- A dark rubbing strip for the left flank of a corridor robot. It takes scrapes from trolleys and door frames before the panel under it does.
- Origin on the ground under the middle of the base; x to the robot's left, y to the rear, z up.
- It is glued to a panel whose outside is a dome of radius 6,497 mm, peaking at x = 335, y = −150, z = 290. The panel's rear wall is at y = 422 where x = 256, leaning in 3°, with an edge radius of 23.
- The surrounding housing stands 3.2 mm above the panel, and forms the flank below z = 408. The rear bumper, at z = 46 to 78, reaches x = 341 and y = 443.
- The strip belongs between z = 490 and 540, from about y = 190 to the rear, and must protect the rear edge too.
- Indoors, wiped with cleaning agents.
- Quantity: 10 a year.

Scrapes should land on the strip, so it must stand higher than both panel and housing. At 3.5 mm thick on a 0.1 mm glue line it ends 0.4 mm above the housing's surface, as that dome would run on at the strip's own height. This catches a trolley's corner or a door latch there. It doesn't catch an upright door frame: from z = 290 to 500 the dome falls away by 3.4 mm, so the housing low on the flank stands 3 mm further out than the strip. Such a frame scrapes the bumper or the housing first; the panel lies further in and is still spared.

The back has to fit a dome and then turn round a 23 mm edge. Printing in PA12 makes that face directly, with no forming tool for ten strips a year. It is sanded and painted dark.

The strip is 29 mm high. Its front end is cut at a slant, from y = 190 at the top to 212 at the bottom, with 4 mm corners. At the back it follows the panel round the edge and stops at x = 284, so the panel's rear edge is covered at this height too; an upright door frame meets the rear bumper before it. Glue alone holds it, which leaves no screw to pick at.

The part in CadQuery (millimetres):

```python
"""Left slash."""

import math
import cadquery as cq

WALL = 3  # formed and printed shells
BOND, THIN_BOND = 0.2, 0.1  # glue line between two curved shells, and on a rim or a nearly flat face
DRAFT = 3  # degrees, on formed walls
SIDE_X, SIDE_HALF, SIDE_REAR = 256, 338, 425
SIDE_CROWN, SIDE_CROWN_AT, SIDE_ROUND = 6500, (-150, 290), 26
SLASH, SLASH_R, SLASH_T = [(480, 500), (480, 529), (190, 529), (212, 500)], 4, 3.5


def side_body(inset):
    """The rear of the side panel's body around the slash: a drafted wall, a domed face and a rounded edge, all inset from the outside."""
    rear = SIDE_REAR - inset
    lean = (SIDE_HALF - SIDE_X) * math.tan(math.radians(DRAFT))
    dome = cq.Workplane("XY", origin=(SIDE_HALF - SIDE_CROWN, *SIDE_CROWN_AT)).sphere(SIDE_CROWN - inset)
    return (
        cq.Workplane("XY", origin=(0, 0, 400))
        .polyline([(SIDE_X, 100), (SIDE_HALF, 100), (SIDE_HALF, rear - lean), (SIDE_X, rear)])
        .close()
        .extrude(230)
        .intersect(dome)
        .faces(">Y")
        .edges(">X")
        .fillet(SIDE_ROUND - inset)
    )


def make_left_slash():
    """The dark rubbing strip on the side panel."""
    inset = WALL + BOND - THIN_BOND - SLASH_T
    strip = (
        cq.Workplane("YZ", origin=(SIDE_X + 28, 0, 0))
        .polyline(SLASH)
        .close()
        .extrude(400 - SIDE_X - 28)
        .edges("|X")
        .edges("not >Y")
        .fillet(SLASH_R)
    )
    return strip.intersect(side_body(inset)).cut(side_body(inset + SLASH_T))


result = make_left_slash()
```
